A sensor chip reads the angle of a small stepper from a magnet on its shaft. We need the piece that carries this magnet, 300 a year.

The end of the steel shaft is zero, positive away from the motor. The shaft is 5 mm in diameter, and a bearing's inner ring begins at -3.5. The magnet is a disc of 6 x 2.5 mm, magnetised across its diameter. Its outer face should lie between +3 and +3.5. The circuit board's underside, with the chip, is at +5.5.

A fixed 13 mm bore surrounds the piece up to +3. It turns at 300 rpm at most, carries no load, and must not draw the magnet's field away from the chip.

The holder must not carry magnetic flux, so it is brass, which also turns quickly from bar. It is 8 mm across, which leaves 2.5 mm to the fixed bore all round and about 1 mm of wall beside the magnet.

One end has a 5.05 mm seat, 2.5 mm deep, for the shaft. It stops 1 mm short of the bearing. The other has a 6.05 mm seat, 2.2 mm deep, for the magnet. The extra 0.05 mm in each is room for adhesive, enough for a joint with no load.

A 0.8 mm web between the seats stops both parts and keeps the magnet off the steel shaft. It puts the magnet's face at +3.3. A 2.5 mm hole through the web lets air out as the shaft is bonded in.

The part in build123d (millimetres):

```python
"""Magnet holder. z = 0 lies on the end of the motor's shaft."""

from build123d import *

EDGE = 0.3  # broken edges
MOTOR_SHAFT_D = 5
MAGNET_D = 6
HOLDER_D = 8
HOLDER_BORE = 2.5
HOLDER_WEB = 0.8
HOLDER_H = 5.5
HOLDER_VENT, BOND_GAP = 2.5, 0.05
DOWN = (Align.CENTER, Align.CENTER, Align.MAX)

top = HOLDER_H - HOLDER_BORE
with BuildPart() as holder:
    with Locations((0, 0, top)):
        Cylinder(HOLDER_D / 2, HOLDER_H, align=DOWN)
        CounterSinkHole((MAGNET_D + BOND_GAP) / 2, MAGNET_D / 2 + EDGE, top - HOLDER_WEB, 90)
    with Locations(Plane(origin=(0, 0, -HOLDER_BORE), z_dir=(0, 0, -1))):
        CounterSinkHole((MOTOR_SHAFT_D + BOND_GAP) / 2, MOTOR_SHAFT_D / 2 + EDGE, HOLDER_BORE, 90)
    Hole(HOLDER_VENT / 2)

result = holder.part
```
